Where the wrist drive of a rover's arm is fixed between two side plates, 5 mm dowels carry the joint's moment, up to 1.1 kN each in shear. They slide in the plates and must not creep out as the arm shakes. On each outer face, along one line from its middle, the dowels end flush at ±11.5 mm, M4 screws pass into the block behind at ±18.5 mm, and the plate has an M4 thread at 0. The plate is 46 mm deep there. Find something to keep the dowels in; two are needed a year.

The dowels are loaded across, not along, so they only need a lid. A flat strap does this and uses the screws that are there anyway.

It is cut by laser from 3 mm 6061, 46 x 12 mm with 2 mm corners, as long as the plate is deep. Three 4.5 mm holes lie at -18.5, 0 and 18.5 mm. Between them the strap covers each dowel fully: a dowel spans 9 to 14 mm from the middle, and the nearest hole edges are at 2.3 and 16.3.

The outer screws clamp both ends of the strap while they hold the plate to the block. The middle one holds it to the plate between the dowels. At 3 mm the strap lengthens the screws only a little, and it needs no bending, tapping or milling.

CAD program (build123d, mm):

```python
"""Wrist strap. Lies under the screws of the wrist's cross block, and over its dowels; the middle screw holds it to the truss."""

from build123d import *

CLEAR = {3: 3.4, 4: 4.5, 5: 5.5, 6: 6.6, 8: 9}
TRUSS_DEEP = 46
BLOCK_T = 12
BLOCK_SCREW = 18.5
STRAP_T = 3

with BuildPart() as strap:
    with BuildSketch():
        RectangleRounded(TRUSS_DEEP, BLOCK_T, 2)
        with GridLocations(BLOCK_SCREW, 0, 3, 1):
            Circle(CLEAR[4] / 2, mode=Mode.SUBTRACT)
    extrude(amount=STRAP_T)

result = strap.part
```
